The sample pump squeezes a silicone tube between rollers and a round track. Its housing is open at the front and needs a cover that keeps the tube in and fingers out. The crew should be able to judge the tube's state at a glance.

From the pump's axis, with y up: the housing's front is 84 mm square with 5 mm corners, and the track is 63.6 mm in bore. M4 threads, 10 mm deep, lie at (±35, -26) and (±14, 36). The rotor's face turns 1 mm behind the front.

A sample bottle stands 8 mm in front of the housing and is lifted out often. The water stays inside the tube, so the cover holds no pressure. It may get splashed. Sixty a year.

To see the tube without opening the pump, the cover has to be clear; acrylic is, and splashes don't harm it. With no pressure behind it, a flat plate is enough and needs no seal.

Thickness comes from the bottle 8 mm away. A 4 mm plate with low button heads of 2.2 mm takes up 6.2, so the bottle passes with 1.8 to spare. M4 x 12 screws then reach 8 mm into the 10 mm threads.

The outline follows the housing, 84 mm square with 5 mm corners, so no edge stands out to catch the bottle. Four plain 4.5 mm holes match the threads. Countersinks would allow flush heads, but they wedge acrylic apart and start cracks.

A laser cuts outline and holes in one pass and leaves clean edges, with no tool to pay for.

The model, in FreeCAD:

```python
"""Pump cover."""

import FreeCAD as App
import Part
from FreeCAD import Vector

PUMP_SIDE = 84
PUMP_COVER = 4
PUMP_COVER_SCREWS = [(-35, -26), (35, -26), (-14, 36), (14, 36)]
CLEAR = {2: 2.4, 3: 3.4, 4: 4.5, 5: 5.5, 6: 6.6}


def rod(d, z0, z1, at=(0, 0)):
    return Part.makeCylinder(d / 2, abs(z1 - z0), Vector(*at, min(z0, z1)))


def slab(outline, z0, z1):
    """A rectangle with round corners, from z0 to z1."""
    length, width, radius = outline
    box = Part.makeBox(length, width, z1 - z0, Vector(-length / 2, -width / 2, z0))
    corners = [e for e in box.Edges if e.BoundBox.ZLength > (z1 - z0) / 2]
    return box.makeFillet(radius, corners)


PUMP_BODY = (PUMP_SIDE, PUMP_SIDE, 5)

cover = slab(PUMP_BODY, 0, PUMP_COVER)
for at in PUMP_COVER_SCREWS:
    cover = cover.cut(rod(CLEAR[4], 0, PUMP_COVER, at))

result = cover
Part.show(result)
```
